A tilting camera pod hangs between two fork cheeks, and this shaft carries its driven side. Distances count outward from the pod's middle. The pod offers an M8 x 0.75 thread from 11 to 18.5 mm, then a 9 mm bore to its side at 23 mm, which must be sealed. The fork holds an X-ring for a 10 mm shaft at 24.5 to 26.5 mm and a 10 x 15 x 3 mm bearing at 27.5 to 30.5 mm, flush with the cheek's floor; the shaft goes in from outside, through both. A gear from 32 to 35.5 mm, with a 10 mm bore up to 33 mm and a 20.4 mm recess from there on, drives it through a slip clutch of 0.75 N m: a 12 x 20 x 0.5 mm friction washer, and in the recess a disc spring, set to 220 N at a height of 0.8 mm by an M10 x 0.5 nut 2 mm thick. The cover is at 36.2 mm, and keeps the gear's room dry. Weight on it is under 5 N, the surroundings are wet, and 200 are needed a year.

The shaft enters from outside, so its diameters grow outward: M8 x 0.75 thread, 8.98 mm pilot, 10 mm journal. I turn it from 303 stainless and grind the journal, which is both bearing seat and seal track. A cone between pilot and journal opens the X-ring gently. A groove in the pilot takes a 7 x 1 O-ring against the pod.

An 11.2 mm collar meets only the bearing's inner ring. Beyond it a 20 mm flange backs the friction washer, 0.3 mm clear of the cheek's floor, and a short 11.9 mm step centres the washer. The end carries the gear and the M10 x 0.5 thread.

The thread in the pod must not turn when the clutch slips, so it is tightened to 3 N m, four times the clutch's torque, by a 5 mm hexagon broached right through. The weakest section is the relief behind the thread, with 16.8 mm2 left round the hexagon. The preload of about 1.9 kN puts 111 MPa on it.

The model, in build123d:

```python
"""Drive trunnion. With the clutch's flange, and M10 x 0.5 for the nut that sets its spring. A hexagon key tightens it to 3 N m, four times what the clutch passes."""

import math
from build123d import *

END_FLOAT = 0.2  # of a shaft between its two bearings
CHEEK_FLOOR = 30.5
TRUNNION_D = 10
TRUNNION_PILOT = 9
TRUNNION_HEX = 5
TRUNNION_SHOULDER = 18.5
PILOT_GROOVE = 7.4
PILOT_GROOVE_Y = (20, 21.4)
TILT_GEAR_Y, TILT_FRICTION = (32, 35.5), (12, 20, 0.5)
TILT_SPRING_Y = (33, 33.8)
POD_Y = 23


def sin(a):
    return math.sin(math.radians(a))


def cos(a):
    return math.cos(math.radians(a))


def polar(r, a, about=(0, 0)):
    return (about[0] + r * cos(a), about[1] + r * sin(a))


def ring(pcd, count, start, about=(0, 0)):
    return [polar(pcd / 2, start + 360 * k / count, about) for k in range(count)]


def top(z):
    return Plane.XY.offset(z)


def outline(points):
    """A face through corners (x, y) or (x, y, radius)."""
    with BuildSketch() as s:
        with BuildLine():
            Polyline(*[p[:2] for p in points], close=True)
        make_face()
        for x, y, r in (p for p in points if len(p) > 2):
            fillet(s.vertices().sort_by_distance((x, y, 0))[0], r)
    face = s.sketch.face()
    return face if face.normal_at().Z > 0 else -face


def pocket(plane, face, depth):
    extrude(plane * face, depth, dir=-plane.z_dir, mode=Mode.SUBTRACT)


def turned(profile):
    """A solid about z from a half section of (r, z)."""
    with BuildPart() as p:
        revolve(Plane.XZ * outline(profile), Axis.Z)
    return p.part


def hexagon(flats):
    return outline(ring(flats / cos(30), 6, 0))


TRUNNION_END, TRUNNION_CONE, TRUNNION_COLLAR = 12, (POD_Y, POD_Y + 1.2), CHEEK_FLOOR + END_FLOAT / 2
DRIVE_BORE = TRUNNION_HEX - 0.1
TILT_FLANGE, TILT_NUT = (CHEEK_FLOOR + 0.3, TILT_GEAR_Y[0] - TILT_FRICTION[2]), (TILT_SPRING_Y[1], TILT_SPRING_Y[1] + 2)


def trunnion_shank(bore, stock):
    """M8 x 0.75, shoulder, pilot with the O-ring's groove, a cone that opens the X-ring, the journal, and a collar behind the bearing's inner ring; stock is what turning leaves for the grinder."""
    pilot, r, (y0, y1), (g0, g1) = TRUNNION_PILOT / 2 - 0.01, TRUNNION_D / 2, TRUNNION_CONE, PILOT_GROOVE_Y
    return [(bore / 2, TRUNNION_END), (3.5, TRUNNION_END), (4, TRUNNION_END + 0.5), (4, TRUNNION_SHOULDER - 1.2), (3.5, TRUNNION_SHOULDER - 1.2), (3.5, TRUNNION_SHOULDER),
            (pilot, TRUNNION_SHOULDER), (pilot, g0), (PILOT_GROOVE / 2, g0), (PILOT_GROOVE / 2, g1), (pilot, g1), (pilot, y0), (r + stock, y1 + stock * (y1 - y0) / (r - pilot)),
            (r + stock, TRUNNION_COLLAR), (5.6, TRUNNION_COLLAR)]


def drive_trunnion_profile(stock=0):
    return [*trunnion_shank(DRIVE_BORE, stock), (5.6, TILT_FLANGE[0]), (10, TILT_FLANGE[0]), (10, TILT_FLANGE[1]), (5.95, TILT_FLANGE[1]), (5.95, TILT_GEAR_Y[0] - 0.2), (5, TILT_GEAR_Y[0] - 0.2),
            (5, TILT_NUT[1] - 0.3), (4.7, TILT_NUT[1]), (DRIVE_BORE / 2, TILT_NUT[1])]


with BuildPart() as p:
    add(turned(drive_trunnion_profile()))
    pocket(top(TILT_NUT[1]), hexagon(TRUNNION_HEX), TILT_NUT[1] - TRUNNION_END)

result = p.part
```
